Design the joint at the top of a drone's right rear post, where a tool table's rail ends and its drive sits. Datum: the rail's axis where it crosses the post's. The post is 28 mm in diameter and ends 13 mm above the datum. The rail, 20 mm, comes from the front and ends 16.5 mm short of the post's axis; a rubber stop round it needs a backing face 37.5 mm forward. A 22 mm cross tube comes from inboard, 26 mm up, and ends 21 mm from the post's axis. The drive shaft runs inboard, 53 mm up: servo front face 11 mm inboard, belt centre 32, and an 8 by 16 by 5 bearing from 40.5 to 45.5. Between them turn the servo's horn, with its face at 13, a 23 mm hub on it from 12 to 16, and an 18 mm pulley from 18.5 to 38.5. The servo, 28.5 wide and 34 deep, reaches 11.25 mm above its shaft and 35.25 below; both flanks have M2.5 threads, 4 mm below the shaft and 11 behind the front, and 28 below and 23 behind. Drilling presses the rail down with 90 N; the belt pulls forward with up to 170 N. One a year.

Three tubes, a servo and a bearing have to keep their places to each other, so one PA12 piece, printed in powder, carries them all. A single head pays for no mould, and bolted brackets would add joints that the belt could pull out of line.

- The tubes are bonded, with 0.3 mm play for the adhesive. The post's socket is 80 mm deep and the cross tube's 31. The rail gets 21 mm, as its sleeve must end at the stop's backing face.
- A 5 mm web braces the cross tube's sleeve against the post.
- The servo is held by four screws between two 3 mm cheeks, 0.4 mm clear of the floor that joins them above the post. Small pads round the screws touch it, so the cheeks spring to its width.
- The bearing has its own post on the cross tube's sleeve. It sits 11 mm beyond the belt's centre and the servo's horn 19 mm before it, so the bearing takes nearly two thirds of the belt's pull.

The model, in FreeCAD:

```python
"""Rear head right. Carries the x servo and the bearing beside its pulley."""

import FreeCAD as App
import Part
from FreeCAD import Vector

BOND = 0.3  # play of a tube in a bonded socket
SEAT = 0.3  # play of a pin or bearing that is bonded into a printed seat, in line with its shaft
WALL, LEAD_IN = 3.5, 0.6  # of a printed sleeve; chamfer at the mouth of a seat
CLEAR = {2: 2.4, 2.5: 2.9, 3: 3.4, 4: 4.5}  # clearance holes
TUBE_D = 22
SLEEVE_D = TUBE_D + 2 * WALL
SIDE_Y = 365
MOTOR_X = 340
POST_D, POST_TOP = 28, 430
HEAD_D = 34
REAR_HEAD_Z = 350
RAIL_D, RAIL_Z, RAIL_STOP = 20, 417, 16.5
RAIL_SLEEVE_D = RAIL_D + 2 * WALL
REAR_TUBE_Z, REAR_TUBE_STOP, REAR_SOCKET = 443, 21, 52
TOOL_X = 212
BRIDGE_END_L = 172
RAIL_BUSH = (20, 23, 21.5, 30, 1.5)
BUFFER_T = 3
RAIL_SOCKET = MOTOR_X - TOOL_X - BRIDGE_END_L / 2 - RAIL_BUSH[4] - BUFFER_T
BELT_Z = 470
X_BELT_IN = 32
SERVO_W = 28.5
SERVO_L = 46.5
SERVO_H = 34
SERVO_NOSE = 11.25
HORN_T = 2
SERVO_HOLES = [(-4, -11), (-28, -23)]  # M2.5 in each flank: from the output axis, and behind the front
CHEEK, CHEEK_PAD, HORN_TO_BELT = 3.5, (7, 0.5), 19  # a cheek touches the servo with a pad round each screw, and springs to its width
OUTBOARD, OUTBOARD_D, OUTBOARD_SHOULDER = HORN_T + HORN_TO_BELT + 8.5, 22, 1.3  # a bearing beyond each driven pulley takes two thirds of the belt's pull off the servo
X_HORN_Y = SIDE_Y - X_BELT_IN + HORN_TO_BELT
SHAFT_BEARING = (8, 16, 5)
X, Z = Vector(1, 0, 0), Vector(0, 0, 1)


def rod(d, start, end):
    """A round boss from one point to another."""
    way = end - start
    return Part.makeCylinder(d / 2, way.Length, start, way)


def lead_in(d, mouth, inward):
    return Part.makeCone(d / 2 + LEAD_IN, d / 2, LEAD_IN, mouth, inward)


def seat(body, d, floor, mouth):
    """A bore with a lead-in at its mouth."""
    body = body.cut(rod(d, floor, mouth))
    return body.cut(lead_in(d, mouth, floor - mouth)).removeSplitter()


def web(points, thickness):
    """A flat rib, centred on the YZ plane."""
    corners = [Vector(-thickness / 2, y, z) for y, z in points]
    outline = Part.Face(Part.makePolygon(corners + corners[:1]))
    return outline.extrude(X * thickness)


def servo_screws():
    """Places and outward directions of the four screws that hold a servo in its cradle."""
    return [(Vector(s * (SERVO_W / 2 + CHEEK), y, z), X * s) for s in (-1, 1) for y, z in SERVO_HOLES]


def servo_cradle(body, at, floor=4):
    """Two cheeks and a floor for the servo at this place; the floor lies under the end away from its horn."""
    tail = SERVO_NOSE - SERVO_L
    width = SERVO_W + 2 * CHEEK
    block = Part.makeBox(width, SERVO_L + floor, SERVO_H, Vector(-width / 2, tail - floor, -SERVO_H))
    body = body.fuse(block.transformed(at.toMatrix())).removeSplitter()
    return servo_room(body, at)


def servo_room(body, at):
    width = SERVO_W + 2 * CHEEK_PAD[1]
    room = Part.makeBox(width, SERVO_L + 1.6, SERVO_H + 0.8,
                        Vector(-width / 2, SERVO_NOSE - SERVO_L - 0.4, -SERVO_H - 0.4))
    body = body.cut(room.transformed(at.toMatrix())).removeSplitter()
    for place, out in servo_screws():
        pad = Part.makeCylinder(CHEEK_PAD[0] / 2, 2 * CHEEK_PAD[1], place - out * CHEEK, out)
        body = body.fuse(pad.transformed(at.toMatrix()))
    body = body.removeSplitter()
    for place, out in servo_screws():
        length = 2 * CHEEK + 1
        hole = Part.makeCylinder(CLEAR[2.5] / 2, length, place - out * (length / 2), out)
        body = body.cut(hole.transformed(at.toMatrix()))
    return body.removeSplitter()


def outboard_post(body, at, foot):
    """A seat for the bearing beyond the pulley of the servo at this place, on a post that reaches so far down."""
    near, far = (at.multVec(Z * z) for z in (OUTBOARD - OUTBOARD_SHOULDER, OUTBOARD + SHAFT_BEARING[2]))
    width = OUTBOARD_D - 2
    post = Part.makeBox(width, foot, OUTBOARD_SHOULDER + SHAFT_BEARING[2],
                        Vector(-width / 2, -foot, OUTBOARD - OUTBOARD_SHOULDER))
    body = body.fuse(rod(OUTBOARD_D, near, far)).removeSplitter()
    body = body.fuse(post.transformed(at.toMatrix())).removeSplitter()
    body = body.cut(rod(SHAFT_BEARING[1] - 2.5, near, far))
    return seat(body, SHAFT_BEARING[1] + SEAT, at.multVec(Z * OUTBOARD), far)


BELT_UP = BELT_Z - RAIL_Z
REAR_UP = REAR_TUBE_Z - RAIL_Z
X_SERVO = App.Placement(Vector(0, X_HORN_Y - SIDE_Y + HORN_T, BELT_UP), App.Rotation(X, 90))


def head_sockets(body, foot_z, toward, play=BOND):
    """The seats of the post and of the rail."""
    body = seat(body, POST_D + BOND, Z * (POST_TOP - RAIL_Z), Z * (foot_z - RAIL_Z))
    return seat(body, RAIL_D + play, toward * RAIL_STOP, toward * RAIL_SOCKET)


head = rod(HEAD_D, Z * (REAR_HEAD_Z - RAIL_Z), Z * (POST_TOP - RAIL_Z + 2))
head = head.makeChamfer(1.5, [min(head.Edges, key=lambda e: e.CenterOfMass.z)])
head = head.fuse(rod(RAIL_SLEEVE_D, Vector(0, 0, 0), X * -RAIL_SOCKET)).removeSplitter()
head = head.fuse(rod(SLEEVE_D, Vector(0, -5, REAR_UP), Vector(0, -REAR_SOCKET, REAR_UP))).removeSplitter()
head = head.fuse(web([(-12, REAR_UP), (-REAR_SOCKET + 2, REAR_UP - 12), (-15, REAR_HEAD_Z - RAIL_Z + 4)], 5)).removeSplitter()
head = servo_cradle(head, X_SERVO, 8)
head = outboard_post(head, X_SERVO, BELT_UP - REAR_UP)
head = head_sockets(head, REAR_HEAD_Z, X * -1)
head = seat(head, TUBE_D + BOND, Vector(0, -REAR_TUBE_STOP, REAR_UP), Vector(0, -REAR_SOCKET, REAR_UP))

result = head
Part.show(result)
```
